In a syringe pump, this part joins a lead nut inside a robot's end plate to the piston outside it. Datum: the plate's inner face and the screw's axis, 34.5 mm inside. Heights are from this part's upper face at the top of its 60 mm stroke.

- Nut: 10.2 mm body, 22 mm flange below, screws on a 16 mm circle.
- Rail block: 20 mm wide, in line with the axis; face 16 mm inside the plate; M3 threads 16 mm apart in height and 15 mm across, centred 15 mm up.
- Piston: it empties a 1 ml syringe in the full stroke. M3 stud, 15 mm outward from the plate's inner face and 16 mm behind the axis. This part reaches it through a 10 mm wide slot in the plate, centred on the stud's line.
- Home switch: a 2.5 mm pin, 50 mm inside and level with the axis, must reach its beam 27 mm up.
- A fixed ledge is 40 mm up. This part must strike it 3 mm past the stroke's end, before the piston meets the glass at 4.5 mm.
- Force: 60 N running, 120 N peak.
- Sixty a year.

Nut, rail and piston lie on three different lines, so I want one stiff piece between them. It is milled from 6061: a 6 mm plate with an upright, cut mostly from above, then drilled for the rail's block.

The tongue to the piston is the weak place. It is 8 mm wide, which leaves 1 mm each side in the slot, and the piston is 31 mm from its root. At peak, 120 × 31/48 = 78 MPa, under a third of the alloy's yield. It bends about 0.12 mm then, and half that at 60 N. That bending costs up to 1 µl at full running force.

The inner corner at the tongue's root has a 2 mm radius, cut from below. A cutter from above can't leave a sharp corner there, and one would raise the stress just where the tongue is most stressed. The radius can't well be larger: the rail's block ends 2 mm short of the tongue and still clears it.

The upright is 5 mm thick and bolts to the block with four screws. It rises 37 mm, so its top meets the ledge 3 mm past the stroke and spares the glass.

The nut's body has a 10.5 mm hole and two M3 threads. The plate narrows to a tail that holds the switch's pin in a reamed hole.

CAD program (build123d, mm):

```python
"""Drive plate. Carries the lead nut; its tongue reaches through the end plate to the piston, and its upright is the solid stop.

x runs outward from the end plate's inner face and y rearward from the screw's axis. The upper face, from which the brief takes its heights, lies at z = 115."""

import math
from build123d import *

UP = (0, 0, 1)
DOWN = (0, 0, -1)
LEFT = (-1, 0, 0)
SIDES = (-1, 1)
CLEARANCE = {3: 3.4, 4: 4.5}
DOWEL_TIGHT = 2.48
LEAD_IN = 0.3
PLATE_T = 3
SYRINGE_RANGE = (-60, 0)
OVERRUN = 2  # from the stroke's end to a rubber pad, which the rail's block meets 1 mm before the upright's solid stop
RUNNER_H = 10
RUNNER_HOLES = (16, 15)
PUMP_Z1 = 161
PUMP_T = 6
PUMP_RAIL_Z = 100
RUNNER_Z = PUMP_RAIL_Z - SYRINGE_RANGE[0] / 2
LEAD_X = -34.5
LEAD_NUT_HOLE = 10.5
LEAD_NUT_PCD = 16
DRIVE_Z, DRIVE_T, DRIVE_W_HALF, UPRIGHT_T = 115, 6, 12, 5
SOLID_STOP = OVERRUN + 1
UPRIGHT_H = PUMP_Z1 - PUMP_T - SOLID_STOP - DRIVE_Z
DRIVE_BACK = -PUMP_T - RUNNER_H
PUMP_SWITCH_X = LEAD_X - 15.5
VALVE_T = 24
SYRINGE_X, SYRINGE_Y, TONGUE_B = PLATE_T + VALVE_T / 2, 16, 8


def spots(points, way):
    """A place at each point, with its z along way: out of the face that a hole or screw enters."""
    return [Location(Plane(origin=p, z_dir=way)) for p in points]


def sunk(places, depth):
    return [p * Pos(0, 0, -depth) for p in places]


def within(frame, places):
    return [frame * p for p in places]


def turned(profile):
    """A solid of revolution about z from (radius, z) corners."""
    with BuildPart() as part:
        with BuildSketch(Plane.XZ):
            Polygon(*profile, align=None)
        revolve(axis=Axis.Z)
    return part.part


def slab(x, y, z, mode=Mode.ADD):
    """A box between two values on each axis."""
    with Locations((min(x), min(y), min(z))):
        Box(abs(x[1] - x[0]), abs(y[1] - y[0]), abs(z[1] - z[0]), align=Align.MIN, mode=mode)


def cut(places, profile):
    tool = turned([(0, 0), *profile])
    with Locations(*places):
        add(tool, mode=Mode.SUBTRACT)


def point(d):
    """Length of a 118 degree drill's point."""
    return d / 2 / math.tan(math.radians(59))


def drilled(places, d, depth):
    cut(places, [(d / 2, 0), (d / 2, -depth), (0, -depth)])


def reamed(places, d, depth, through=True):
    """A close hole with a lead-in; a blind one ends in its pilot drill."""
    pilot = round(d - 0.2, 1)
    end = [(pilot / 2, -depth), (pilot / 2, -depth - 0.5), (0, -depth - 0.5 - point(pilot))]
    cut(places, [(d / 2 + LEAD_IN, 0), (d / 2, -LEAD_IN), (d / 2, -depth), *([(0, -depth)] if through else end)])


runner_holes = spots([(a * RUNNER_HOLES[0] / 2, b * RUNNER_HOLES[1] / 2, RUNNER_H) for a in SIDES for b in SIDES], UP)
pump_runner = Location(Plane((-PUMP_T, 0, RUNNER_Z), x_dir=UP, z_dir=LEFT))
lead_nut_screws = spots([(LEAD_X, s * LEAD_NUT_PCD / 2, DRIVE_Z - DRIVE_T) for s in SIDES], DOWN)
pump_flag = spots([(PUMP_SWITCH_X, 0, DRIVE_Z)], UP)

y0, y1, tail = SYRINGE_Y - TONGUE_B / 2, SYRINGE_Y + TONGUE_B / 2, PUMP_SWITCH_X - 4
with BuildPart() as plate:
    with BuildSketch(Plane.XY.offset(DRIVE_Z)) as outline:
        Polygon((tail, -3), (LEAD_X - 5, -DRIVE_W_HALF), (DRIVE_BACK, -DRIVE_W_HALF), (DRIVE_BACK, y0), (SYRINGE_X + 5, y0), (SYRINGE_X + 5, y1),
                (LEAD_X + 7, y1), (tail, 3), align=None)
        fillet(outline.vertices().group_by(Axis.X)[-1], 3)
        fillet(outline.vertices().sort_by_distance((DRIVE_BACK, y0))[0], 2)  # the tongue's root, cut from below; it clears the rail's block
    extrude(amount=DRIVE_T, dir=DOWN)
    slab((DRIVE_BACK - UPRIGHT_T, DRIVE_BACK), (-DRIVE_W_HALF, DRIVE_W_HALF - 1), (DRIVE_Z, DRIVE_Z + UPRIGHT_H))
    drilled(sunk(within(pump_runner, runner_holes), -UPRIGHT_T), CLEARANCE[3], UPRIGHT_T)
    drilled(spots([(LEAD_X, 0, DRIVE_Z)], UP), LEAD_NUT_HOLE, DRIVE_T)
    drilled(lead_nut_screws, 3, DRIVE_T)
    drilled(spots([(SYRINGE_X, SYRINGE_Y, DRIVE_Z)], UP), CLEARANCE[3], DRIVE_T)
    reamed(pump_flag, DOWEL_TIGHT, DRIVE_T)

result = plate.part
```
